Between the two seals of a 45 mm pump plunger, this ring passes the main seal's thrust backwards, 24.7 kN at 200 bar, and lets seepage escape sideways to the suction side at 2 to 3 bar. Measured forward from the flat end of the stainless ring behind it, whose 53 mm bore has a 0.5 mm chamfer and holds the low-pressure seal up to -3.5 mm, a sleeve with a 60 mm bore begins at 6 mm and the main seal's 60 x 45 mm support ring rests at 12 mm; the seepage leaves through the gap from 0 to 6 mm, outside 60 mm. The plunger strokes 70 mm at 800 a minute in filtered water up to 40 °C, and 900 rings are needed a year.

Phosphor bronze is the choice because the ring runs 0.1 mm from a moving ceramic plunger and stands in water. It is turned from bar or tube, and the vents are drilled.

The body is 59.95 mm across and 12 mm long, so it fills the distance to the support ring and centres itself in the sleeve. Its rear face rests on the ring behind from 54 to 60 mm: 24.7 kN over 532 mm² is 46 MPa, which bronze bears.

A nose 3 mm long enters the 53 mm bore and stops 0.5 mm short of the low-pressure seal, which keeps that seal in place. Inside, the rear 9 mm is opened to 48 mm to collect seepage. Two 3 mm holes, 3 mm from the rear face, let it out into the gap. The front 6 mm stays at 45.2 mm, close round the plunger.

The model, in CadQuery:

```python
"""Lantern ring."""

import cadquery as cq

SLIP = 0.05
PLUNGER_D = 45
LOW_SEAL = (PLUNGER_D, 53, 5.5)
LANTERN_L = 12
LANTERN_VENT = 3
HIGH_SEAL = (PLUNGER_D, 60, 7.5)


def ring(outer, inner, start, length):
    return (
        cq.Workplane("XY", origin=(0, 0, start))
        .circle(outer / 2)
        .circle(inner / 2)
        .extrude(length)
    )


def lantern_blank():
    return (
        ring(HIGH_SEAL[1] - SLIP, PLUNGER_D + 0.2, 0, LANTERN_L)
        .union(ring(LOW_SEAL[1] - SLIP, PLUNGER_D + 0.2, -3, 3))
        .cut(cq.Workplane("XY", origin=(0, 0, -3)).circle((PLUNGER_D + 3) / 2).extrude(9))
        .faces("<Z or >Z")
        .edges()
        .chamfer(0.3)
    )


vent = cq.Workplane("XZ", origin=(0, 0, LANTERN_VENT)).circle(3 / 2).extrude(35, both=True)

result = lantern_blank().cut(vent)
```
